This lid closes a toy car's wheel gearbox and carries the inner ends of its shafts; 400,000 are needed a year. From the wheel axle's axis, y runs toward the motor and z up; x runs outward from the worm's plane. The case's open rim lies at x -1.5, from y -6.5 to 23.5. The 1.5 mm axle ends at x -3.4, and its gear's hub at -1.9. A 1 mm pin at y 6.24, z 3.60 ends at x -4.0; the gear on it ends at -1.5. The worm's 1.2 mm nose lies at z -2.70, from y 2.9 to 4.2, and pushes endwise with up to 5.6 N. The 6 mm motor shares its axis. The case has two 2 mm wide ramped lugs, 0.7 mm high, facing up at y 5.5, z 9.6 and down at y 11.5, z -6.3; they catch at x 3.3. A fence at x -3.75, below z -4.5, takes side force.

I make the lid a shallow nylon tray with 0.6 mm walls and its outer face at x -3.6, just short of the fence. Nylon springs well and, greased, runs on the steel axle and the acetal worm, so closing and bearing need no extra pieces.

Two loops reach over the case's lugs. Each has legs 0.9 mm thick and about 5 mm long that bend 0.6 mm: 1.5 x 0.9 x 0.6 / 4.95² is a strain of 3.3%, which nylon bears for a snap. They catch with 0.15 mm of play.

The axle runs in a 1.6 mm bore. The pin's blind hole is only 0.02 mm over size, because the pin places the lid; a small dome outside gives it depth. Both bosses stop 0.15 mm short of their gears. A post with a 1.3 mm groove guides the worm's nose, and the groove's end takes its thrust after 0.1 mm. The groove opens toward the case, so it slips over the worm as the lid goes on.

CAD program (CadQuery, mm):

```python
"""Gearbox lid, drawn along z: x, y and z of the solid are the brief's y, z and x. The constants and their comments keep the brief's axes."""

import math
import cadquery as cq

DRAFT = 0.6  # degrees
LEAD = 0.3  # lead-in chamfers
WORM_MODULE = 0.3
SPUR_MODULE = 0.4
WHEEL_TEETH, PINION_TEETH, GEAR_TEETH = 32, 9, 27  # with a single-start worm: 96 to 1
WORM_D, WORM_THREAD = 3, (4.2, 8.5)  # pitch diameter, and y of the thread's ends
WORM_NOSE = (1.2, 2.9)
WORM_PLAY = 0.1  # at each end; together less than the rotor's end float of 0.3, so that no thrust reaches the motor
LAY_ANGLE, LAY_DISTANCE = 30, SPUR_MODULE * (PINION_TEETH + GEAR_TEETH) / 2  # where the compound gear lies
LAY_Y, LAY_Z = LAY_DISTANCE * math.cos(math.radians(LAY_ANGLE)), LAY_DISTANCE * math.sin(math.radians(LAY_ANGLE))
WORM_WHEEL_R = WORM_MODULE * WHEEL_TEETH / 2
WORM_Z = LAY_Z - WORM_WHEEL_R - WORM_D / 2
WORM_WHEEL_X = (-0.8, 0.8)
MOTOR_D = 6
MOTOR_Y = 10.5
BOX_WALL = 0.6
BOX_LID_X, BOX_SPLIT_X, BOX_CASE_X = -MOTOR_D / 2 - BOX_WALL, -1.5, 6  # outer faces, and the seam between them
BOX_R, BOX_TOP, BOX_END = 6.5, 9.6, 23.5
CATCH_W = 2
CATCH_T = 0.9
CATCH_X = 3.3
CATCH_PLAY = 0.15
CATCHES = [(5.5, BOX_TOP, 1), (11.5, WORM_Z - MOTOR_D / 2 - BOX_WALL, -1)]  # y, z, and the way they face
AXLE_D = 1.5
PIN_D = 1
PIN_L = 10
PIN_FIT = 0.02  # play in the lid, which carries the gear pin's other end and is placed by it
END_PLAY = 0.15
RUNNING = 0.1


def slope(height):
    """How far a wall of this height leans by its draft."""
    return height * math.tan(math.radians(DRAFT))


def block(u0, u1, v0, v1, top, depth):
    """A flat rectangular top whose sides lean out by their draft as they go down by depth."""
    return (
        cq.Workplane("XY", origin=((u0 + u1) / 2, (v0 + v1) / 2, top - depth))
        .rect(u1 - u0 + 2 * slope(depth), v1 - v0 + 2 * slope(depth))
        .extrude(depth, taper=DRAFT)
    )


def lead_in(mouth, way, d):
    """The cone that chamfers the mouth of a bore."""
    return cq.Solid.makeCone(d / 2 + LEAD, d / 2 - 0.1, LEAD + 0.1, cq.Vector(*mouth), cq.Vector(*way))


GEAR_FROM = BOX_LID_X + BOX_WALL + 1.1
COMPOUND_FROM = WORM_WHEEL_X[0] - 0.7


def box_outline(height, inward=0):
    """The gearbox seen along the axle, as a wire at this height."""
    roof, belly = WORM_Z + MOTOR_D / 2 + BOX_WALL - inward, WORM_Z - MOTOR_D / 2 - BOX_WALL + inward
    r, top, end, wheel = BOX_R - inward, BOX_TOP - inward, BOX_END - inward, BOX_TOP - LAY_Z - inward
    shoulder, corner = (-r * math.cos(math.radians(55)), r * math.sin(math.radians(55))), wheel * math.tan(math.radians(22.5))
    return (
        cq.Workplane("XY", origin=(0, 0, height))
        .moveTo(*shoulder)
        .threePointArc((-r, 0), (0, -r))
        .lineTo(MOTOR_Y - 2, belly)
        .lineTo(end, belly)
        .lineTo(end, roof)
        .lineTo(LAY_Y + wheel + 0.2, roof)
        .lineTo(LAY_Y + wheel, LAY_Z + corner)
        .lineTo(LAY_Y + corner, top)
        .lineTo(shoulder[0] + (top - shoulder[1]) / math.tan(math.radians(35)), top)
        .close()
        .val()
    )


def box_half(face_x):
    """A tray from the seam to its outer face, drawn along z."""
    depth, way = abs(face_x - BOX_SPLIT_X), math.copysign(1, face_x)
    outside = cq.Solid.makeLoft([box_outline(BOX_SPLIT_X, -slope(depth)), box_outline(face_x)])
    inside = cq.Solid.makeLoft([
        box_outline(BOX_SPLIT_X, BOX_WALL - slope(depth)),
        box_outline(face_x - way * BOX_WALL, BOX_WALL - slope(BOX_WALL)),
    ])
    return cq.Workplane(obj=outside).cut(cq.Workplane(obj=inside))


def catch_loop(y, z, way):
    """Two legs and a bar, which reach from the lid over the case."""
    half, near, far = CATCH_W / 2 + RUNNING, z + way * RUNNING, z + way * (RUNNING + CATCH_T)
    catching_face, outer, root = CATCH_X + CATCH_PLAY, half + CATCH_T, z - way * 0.3
    loop = (
        cq.Workplane("XY", origin=(y, (near + far) / 2, BOX_SPLIT_X))
        .rect(2 * outer, CATCH_T)
        .extrude(catching_face + BOX_WALL - BOX_SPLIT_X, taper=DRAFT)
    )
    foot = (
        cq.Workplane("XY", origin=(y, (root + far) / 2, BOX_SPLIT_X))
        .workplane(invert=True)
        .rect(2 * outer, abs(far - root))
        .extrude(BOX_SPLIT_X - BOX_LID_X, taper=DRAFT)
    )
    return loop.union(foot).cut(block(y - half, y + half, z - 2, z + 2, catching_face, 10))


def worm_bearing():
    """A post on the lid, with a groove for the worm's nose. The groove's end takes the worm's thrust."""
    floor, top, half = BOX_LID_X + BOX_WALL, 1.2, (WORM_NOSE[0] + RUNNING) / 2
    thrust, mouth = WORM_NOSE[1] - WORM_PLAY, WORM_THREAD[0] - 0.3
    post = block(thrust - 0.9, mouth, WORM_Z - half - 0.8, WORM_Z + half + 0.7, top, top - floor)
    section = cq.Workplane("YZ", origin=(thrust, WORM_Z, top))
    groove = section.slot2D(2 * top + 2 * half, 2 * half, 90).extrude(2)
    flare = (
        cq.Workplane("YZ", origin=(thrust, WORM_Z, top))
        .moveTo(-half - LEAD, 0)
        .lineTo(0, -half - LEAD)
        .lineTo(half + LEAD, 0)
        .close()
        .extrude(2)
    )
    return post.cut(groove).cut(flare)


floor, pin_end = BOX_LID_X + BOX_WALL, BOX_CASE_X - PIN_L - RUNNING
lid = box_half(BOX_LID_X).union(worm_bearing())
for catch in CATCHES:
    lid = lid.union(catch_loop(*catch))

boss_r, boss_l = (PIN_D + 1.5) / 2, BOX_LID_X - pin_end + 0.6
boss = cq.Solid.makeCone(boss_r, boss_r + boss_l * math.tan(math.radians(10)), boss_l, cq.Vector(LAY_Y, LAY_Z, pin_end - 0.6))
lid = lid.union(cq.Workplane(obj=boss))

for end, d, play, bottom in (
    ((0, 0, GEAR_FROM - END_PLAY), AXLE_D, RUNNING, BOX_LID_X),
    ((LAY_Y, LAY_Z, COMPOUND_FROM - END_PLAY), PIN_D, PIN_FIT, pin_end),
):
    lid = lid.union(cq.Workplane("XY", origin=end).circle((d + 1.8) / 2).extrude(floor - end[2]))
    lid = lid.cut(cq.Workplane("XY", origin=end).circle((d + play) / 2).extrude(bottom - end[2]))
    lid = lid.cut(cq.Workplane(obj=lead_in(end, (0, 0, -1), d)))

result = lid
```
